Six M4 button-head screws fasten a hip drive to the upright of a child's walking frame. Their heads face the child. This part lies under them, on the upright's inner face.

- Screws: on a 42 mm circle, evenly spaced, the first at 30°; heads 7.6 mm across.
- The upright is aluminium and also has a 16 mm centring hole and four 4 mm dowel holes on the same 42 mm circle, all open toward the child. The dowels must not be able to work out, and no finger should get in.
- The upright's foot is round there, 45 mm in radius.
- The dowels carry the joint's torque; this part sees only screw clamping.
- It stands out toward the child's hip, so keep it under 3 mm thick.
- 100 a year, indoors, in view.

One plate under all six heads does the work of six washers and closes the openings as well. It is a plain disc, 53 mm across and 1.9 mm thick, laser-cut from 5052 sheet, tumbled to break its edges and painted. Its back and the six seats under the screw heads are masked, as paint there would creep and let the screws slacken.

The diameter follows from the screws. Their heads reach 24.8 mm from the centre, so a radius of 26.5 mm supports them fully and leaves 3.25 mm of metal outside each hole.

It has only the six 4.5 mm screw holes. With no holes at the dowels or in the centre, it keeps the dowels in and covers the centring hole.

The part in build123d (millimetres):

```python
"""Hip disc."""

import math
from build123d import *

SHEET_2 = 1.9
CLEAR = {3: 3.4, 4: 4.5, 5: 5.5, 6: 6.6}
OUTPUT_PCD = 42
PILOT_D = 16
DOWEL_D = 4
DOWEL_PLAY = 0.02
HIP_DISC_D = 53
UP = (Align.CENTER, Align.CENTER, Align.MIN)


def ring_of(pcd, count, start=0.0):
    """Points on a bolt circle."""
    return [(pcd / 2 * math.cos(a), pcd / 2 * math.sin(a)) for k in range(count) for a in [math.radians(start + 360 * k / count)]]


OUTPUT_HOLES = ring_of(OUTPUT_PCD, 6, 30)
DOWELS = [(OUTPUT_PCD / 2, 0), *ring_of(OUTPUT_PCD, 3, 60)]


def holes_in(plane, points, d, depth=12):
    with Locations(plane), Locations(*points):
        Cylinder(d / 2, depth, mode=Mode.SUBTRACT)


def output_holes(plane, dowel=True):
    holes_in(plane, OUTPUT_HOLES, CLEAR[4], 30)
    if dowel:
        holes_in(plane, DOWELS, DOWEL_D + DOWEL_PLAY, 30)
        holes_in(plane, [(0, 0)], PILOT_D, 30)


d = HIP_DISC_D

with BuildPart() as disc:
    Cylinder(d / 2, SHEET_2, align=UP)
    output_holes(Plane.XY, dowel=False)

result = disc.part
```
